This compound gear is the middle of a gearmotor's train and turns freely on the steel core of the output shaft. Heights z are along that shaft from the housing's parting plane.

- Core: 2.8 mm across, turning at 200 rpm; the gear turns at 800.
- Driven at 4:1 by a 9-tooth pinion, module 0.5, 20 degrees, profile shift +0.45 modules, 11.25 away, from z -2.8 to 1.25.
- Drives a 20-tooth wheel at 2:1, module 0.75, 25 degrees, profile shift -0.1 modules, 11.25 away, from z 3.0 to 4.8.
- End stops at z -1.25 and 5.1. The lower is a sleeve 5 across.
- A crown gear's teeth pass below, up to z -1.65. Another gear's hub passes above at z 1.9.
- Housing wall 10 mm from the axis.
- Worst torque 53 N mm, for seconds.
- 80,000 a year.

Four to one gives 36 teeth and two to one gives 10. Both pairs share the 11.25 spacing. I mould the gear in acetal, which is quiet and needs little grease.

The 36-tooth wheel has a 2 mm face, from z -1.1 to 0.9. That keeps it 0.55 above the crown teeth and 1 mm below the passing hub. It is 18.65 across, which leaves 0.7 to the wall.

The 10-tooth pinion carries the harder load: 53/3.75 = 14 N on a 1.8 mm face. With a form factor of 0.34 the root sees about 31 MPa, half of acetal's yield, which is fine for a blockage of seconds.

The pinion runs on up to z 4.95, so the gear has 0.15 of play at each end and needs no washers. Its bore is 2.88 and 6 mm long, which keeps the wide wheel from wobbling. The gate is on the back, outside the sleeve that the gear rubs on.

The model, in build123d:

```python
"""First gear."""

from collections import namedtuple
from math import acos, cos, pi, radians, sin, tan
from build123d import *

BASE = (Align.CENTER, Align.CENTER, Align.MIN)
PIN_PLAY = 0.08
END_PLAY = 0.15  # between neighbours on a gear pin
LEAD_IN = 0.3  # on bores and shaft ends
CASE_T = 18.8
OUTPUT_PIN_D = 2.8
Gear = namedtuple("Gear", "teeth module pressure_angle shift addendum dedendum")
FINE, COARSE = (0.5, radians(20)), (0.75, radians(25))
FIRST_WHEEL = Gear(36, *FINE, -0.45, 1.1, 1.25)
SPUR_PINION = Gear(10, *COARSE, 0.1, 1, 1.25)
BACKLASH, ROOT_FILLET = 0.1, 0.3  # in mm, and in modules
FIRST_FACE = 2
FIRST_Z = -1.1
OUTPUT_Z = 5.1


def polar(radius, angle):
    return radius * cos(angle), radius * sin(angle)


def pin_bore(diameter, depth):
    """A straight bore up from z = 0, with a lead-in."""
    with BuildPart() as bore:
        Cylinder(diameter / 2, depth, align=BASE)
        Cone(diameter / 2 + LEAD_IN, diameter / 2, LEAD_IN, align=BASE)
    return bore.part


def involute(angle):
    return tan(angle) - angle


def base_radius(gear):
    return gear.module * gear.teeth / 2 * cos(gear.pressure_angle)


def tip_radius(gear):
    return gear.module * (gear.teeth / 2 + gear.shift + gear.addendum)


def tooth_angle(gear, radius):
    """Half the angle that a tooth takes up at this radius."""
    thickness = gear.module * (pi / 2 + 2 * gear.shift * tan(gear.pressure_angle)) - BACKLASH / 2
    return thickness / (gear.module * gear.teeth) + involute(gear.pressure_angle) - involute(acos(min(base_radius(gear) / radius, 1)))


def gear_outline(gear, z=0):
    """Involute teeth with rounded roots at height z, one of them on +X."""
    root, base, tip = gear.module * (gear.teeth / 2 + gear.shift - gear.dedendum), base_radius(gear), tip_radius(gear)
    flank, foot = (base, (base + tip) / 2, tip), tooth_angle(gear, base)
    with BuildSketch(Plane.XY.offset(z)) as outline:
        with BuildLine():
            for k in range(gear.teeth):
                middle, following = 2 * pi * k / gear.teeth, 2 * pi * (k + 1) / gear.teeth
                rising, falling = ([polar(r, middle + side * tooth_angle(gear, r)) for r in flank] for side in (-1, 1))
                ThreePointArc(*rising)
                Line(rising[2], falling[2])
                ThreePointArc(*falling)
                FilletPolyline(falling[0], polar(root, middle + foot), polar(root, following - foot), polar(base, following - foot), radius=ROOT_FILLET * gear.module)
        make_face()
    return outline.sketch


with BuildPart() as gear:
    extrude(gear_outline(FIRST_WHEEL, FIRST_Z), FIRST_FACE)
    extrude(gear_outline(SPUR_PINION, FIRST_Z + FIRST_FACE), OUTPUT_Z - END_PLAY - FIRST_Z - FIRST_FACE)
    with Locations((0, 0, FIRST_Z)):
        add(pin_bore(OUTPUT_PIN_D + PIN_PLAY, CASE_T), mode=Mode.SUBTRACT)

result = gear.part
```
